Design the cross member for a pedestal made of two upright steel plates, each 12.7 mm thick, whose inner faces stand 294.6 mm apart. Six members at different heights keep the plates parallel while a swinging arm above pulls sideways with up to 2.5 kN, reversing at every stroke. Assume that one member may have to take it all. The plates can be reached from outside. Twelve members are needed a year, for a dry test room.

The member must push as well as pull, so its ends have to stay clamped when the load reverses. A round bar of aluminium 6061, 25.4 mm in diameter and sawn to 294.6 mm, does this with its two flat end faces.

Each end has an M8 thread, 20 mm deep, for a screw through the plate. With a 30 mm screw, 17.3 mm engages, about twice the diameter, which suits aluminium threads. A preload of some 15 kN is six times the pull, so the joint doesn't open.

Round the thread 456 mm² remains, and 2.5 kN gives only 5.5 MPa there. The diameter is chosen for a broad seat on the plate. Sawing, drilling, tapping and powder coat are the only operations. The end faces and threads are masked from the coat: the screw stretches only some 0.04 mm at its preload, and a coat that creeps under the seat would let much of that go. For the same reason the plates, if painted, are kept bare under the bar's ends and under the screw heads.

CAD program (FreeCAD, mm):

```python
"""Tie bar."""

import FreeCAD as App
import Part
from FreeCAD import Vector

T13 = 12.7
PITCH = {3: 0.5, 4: 0.7, 5: 0.8, 6: 1, 8: 1.25, 10: 1.5, 12: 1.75, 16: 2}
DRILL_POINT = 0.3  # height of a 118 degree point, in diameters
Z = Vector(0, 0, 1)
SIDES = (-1, 1)  # near, far


def pilot_of(m, depth):
    """Diameter and depth of the drill that goes first."""
    return round(m - PITCH[m] + 0.01, 1), depth + 3 * PITCH[m]


def blind_tapped(spot, along, m, depth):
    d, pilot_depth = pilot_of(m, depth)
    return [
        Part.makeCylinder(m / 2, depth, spot, along),
        Part.makeCylinder(d / 2, pilot_depth, spot, along),
        Part.makeCone(d / 2, 0, DRILL_POINT * d, spot + along * pilot_depth, along),
    ]


def rod(d, z0, z1):
    return Part.makeCylinder(d / 2, z1 - z0, Vector(0, 0, z0))


CHEEK_T = T13
CHEEK_Y = 160
SPAN = CHEEK_Y - CHEEK_T  # half the width between the cheeks
TIE_D = 25.4

half = SPAN

part = rod(TIE_D, -half, half)
for s in SIDES:
    for tool in blind_tapped(Vector(0, 0, s * half), Z * -s, 8, 20):
        part = part.cut(tool)

result = part.removeSplitter()
Part.show(result)
```
